- Closes the motor of a robot's wrist joint and holds the shaft's rear bearing.
- Datum: joint axis and the housing's seat face; up is away from the motor.
- Housing bore: 50 mm, free to 5.5 mm below the seat. Three M3 standoffs on a 62 mm circle at 60°, 180° and 300° clamp the part.
- Bearing 17 × 26 × 5 mm, height −1.5 to 3.5, held against thrust both ways.
- Rotor, 34 mm across, turns below height −4.5; winding heads, 37.6 to 45.4 mm, reach −2.5.
- A 6 mm brake pin slides parallel to the axis at radius 23.5 mm, 28°. Its catch strikes it sideways at height 9.1 to 10.6 with about 490 N.
- Circuit board underside at 17.5; hot area 7 × 16 mm at radius 28.5 mm, 141°, through a 1.5 mm thermal pad.
- Three motor leads rise at 86°.
- Yearly need: 18,000.

Bearing seat, pin guide and heat path all belong to one piece that conducts well. At 18,000 a year, pressure die casting in A380 gives those shapes almost free, and only the fits and screw holes are machined.

The plate is 2.5 mm thick, with three ears for the standoffs. A turned spigot centres it in the 50 mm bore. The bearing sits between a 1.2 mm lip above and a groove for a 0.5 mm retaining ring below.

The pin's guide is a boss with a 1.6 mm wall, 7 mm deep inside. The blow acts about 7.4 mm above the plate: 490 × 7.4 / 79 mm³ = 46 MPa at the root, well inside what the alloy bears.

A pillar rises to height 16.3, which squeezes the thermal pad from 1.5 to 1.2 mm. It is cored from below so that its walls stay near 2 mm and cast sound. An 8 mm notch lets the motor leads through. Draft runs on all cast sides.

The model, in FreeCAD:

```python
"""Small bearing carrier. Z is the joint axis, and the housing's seat face lies at z = 9, so heights here are 9 mm more than in the brief."""

import math
import FreeCAD as App
import Part
from FreeCAD import Vector

SLIP = 0.02
LEAD_IN, EDGE = 0.5, 0.3
DRAFT = 2
CLEARANCE = {2: 2.2, 3: 3.4, 4: 4.5, 6: 6.6, 8: 8.5}
r = 38.5  # housing
posts, post_r, post_start = 3, 31, 60  # standoffs
stator_r, air_r, case_r, seat = 25, 17.5, 28.5, 9  # motor
bearing_r, bearing_w = 13, 5
pin_r, pin_angle, pad_r, pad, pad_angle = 23.5, 28, 28.5, (8, 17), 141  # brake and heat pad
guide_wall = 1.6  # guide of the brake pin
notch, lead_angle = (10, 7), 86  # board
CARRIER, SPIGOT, BEARING_LIP, RING_LAND = 2.5, 1.5, 1.2, 2
LOWER_POST = 15
THERMAL_PAD = 1.5
RETAINER, BORE_GROOVE = 0.5, (0.4, 0.6)  # the ring behind the fixed bearing
PIN_D = 6
PIN_FLOOR = 1.5
PIN_GUIDE = 7

# heights along the module's axis
rear_bearing = seat - SPIGOT
carrier_end = rear_bearing - RING_LAND
board = seat + CARRIER + LOWER_POST
parting, pad_top = seat - LEAD_IN, board - 0.8 * THERMAL_PAD


def polar(r, degrees, z=0.0):
    return Vector(r * math.cos(math.radians(degrees)), r * math.sin(math.radians(degrees)), z)


def pattern(r, count, start=0.0, z=0.0):
    return [polar(r, start + 360 * k / count, z) for k in range(count)]


def outline(points):
    """A closed face in the XZ plane. A third number rounds that corner."""
    corners = [Vector(p[0], 0, p[1]) for p in points]
    edges, ends = [], []
    for k, corner in enumerate(corners):
        start = end = corner
        if len(points[k]) == 3:
            size = points[k][2]
            back = (corners[k - 1] - corner).normalize()
            ahead = (corners[(k + 1) % len(corners)] - corner).normalize()
            half = back.getAngle(ahead) / 2
            start = corner + back * (size / math.tan(half))
            end = corner + ahead * (size / math.tan(half))
            middle = corner + (back + ahead).normalize() * (size / math.sin(half) - size)
            edges.append(Part.Arc(start, middle, end).toShape())
        ends.append((start, end))
    for k in range(len(ends)):
        edges.append(Part.makeLine(ends[k - 1][1], ends[k][0]))
    return Part.Face(Part.Wire(Part.sortEdges(edges)[0]))


def revolved(points):
    return outline(points).revolve(Vector(0, 0, 0), Vector(0, 0, 1), 360)


def rounded_wire(x, z, length, width, corner):
    """A rounded rectangle around (x, 0, z), or a slot if the corners take up the whole width."""
    a, b = length / 2 - corner, width / 2 - corner
    if b < 1e-6:
        arcs = [(a, 0, -90, 90), (-a, 0, 90, 270)]
    else:
        arcs = [(a, -b, -90, 0), (a, b, 0, 90), (-a, b, 90, 180), (-a, -b, 180, 270)]
    points = []
    for cx, cy, first, last in arcs:
        centre = Vector(x + cx, cy, z)
        points.append([centre + polar(corner, angle) for angle in (first, (first + last) / 2, last)])
    edges = []
    for k, arc in enumerate(points):
        edges.append(Part.makeLine(points[k - 1][2], arc[0]))
        edges.append(Part.Arc(*arc).toShape())
    return Part.Wire(edges)


def tapered(x, z, length, width, corner, height, taper, angle):
    """A drafted block at radius x, turned about the axis."""
    inset = height * math.tan(math.radians(taper))
    lower = rounded_wire(x, z, length, width, corner)
    upper = rounded_wire(x, z + height, length - 2 * inset, width - 2 * inset, corner - inset)
    return Part.makeLoft([lower, upper], True, True).rotated(Vector(0, 0, 0), Vector(0, 0, 1), angle)


def lead_notch():
    """The way of the motor leads through the carrier."""
    width = notch[1 - 1] and notch[0] - 2 if False else notch[0] - 2
    return tapered(air_r + 15.5, rear_bearing - 1, 30, width, width / 2, 8, -4, lead_angle)


def pad_pocket():
    """Cores out the heat pad from below."""
    return tapered(pad_r, parting, 3.8, pad[1] - 4.4, 1.8, pad_top - parting - CARRIER, 2.6, pad_angle)


def carrier_casting():
    under, top, low, hub_top = parting, seat + CARRIER, rear_bearing, rear_bearing + bearing_w + BEARING_LIP
    hub_r, lip_r, bore = bearing_r + CARRIER, bearing_r - 1.5, bearing_r - LEAD_IN
    body = revolved([(bore, carrier_end), (hub_r, carrier_end), (hub_r + 0.3, seat, 0.8), (stator_r - 2.3, seat, 0.8), (stator_r - 2, low), (stator_r + 0.4, low),
                     (stator_r + 0.5, under), (case_r + 0.2, under), (case_r, top), (hub_r + 0.3, top, 0.8), (hub_r, hub_top), (lip_r, hub_top),
                     (lip_r + 0.1, hub_top - BEARING_LIP - LEAD_IN), (bore - 0.4, hub_top - BEARING_LIP - LEAD_IN)])
    # ears
    ears = [tapered(post_r - 0.8, under, 1.6 + 7.4, 7.4, 7.4 / 2, top - under, DRAFT, post_start + 360 * k / posts)
            for k in range(posts)]
    # heat pad under the bridge transistors
    heat_pad = tapered(pad_r, under, pad[0], pad[1], 3.5, pad_top - under, 1.5, pad_angle)
    # guide of the brake pin
    guide = Part.makeCone(PIN_D / 2 + guide_wall + 0.3, PIN_D / 2 + guide_wall, PIN_FLOOR + PIN_GUIDE - CARRIER,
                          polar(pin_r, pin_angle, top))
    casting = body.multiFuse(ears + [heat_pad, guide]).removeSplitter()
    return casting.cut(pad_pocket()).cut(lead_notch())


def bore_groove():
    """Radius and walls of the groove whose ring holds the rear bearing against the gear's thrust."""
    low = rear_bearing - RETAINER
    return bearing_r + BORE_GROOVE[0], low, low + BORE_GROOVE[1]


low, end = rear_bearing, carrier_end
carrier = carrier_casting()
carrier = carrier.cut(revolved([(stator_r - SLIP - EDGE - 1, low - 1), (r, low - 1), (r, seat), (stator_r - SLIP, seat), (stator_r - SLIP, low + EDGE)]))
carrier = carrier.cut(revolved([(0, end - 1), (bearing_r + EDGE + 1, end - 1), (bearing_r, end + EDGE), (bearing_r, low + bearing_w), (0, low + bearing_w)]))
groove_r, groove_low, groove_top = bore_groove()
carrier = carrier.cut(Part.makeCylinder(groove_r, groove_top - groove_low, Vector(0, 0, groove_low)))
for place in pattern(post_r, posts, post_start, seat):
    carrier = carrier.cut(Part.makeCylinder(CLEARANCE[3] / 2, CARRIER, place))
carrier = carrier.cut(Part.makeCylinder(PIN_D / 2, PIN_GUIDE, polar(pin_r, pin_angle, seat + PIN_FLOOR)))

result = carrier.removeSplitter()
Part.show(result)
```
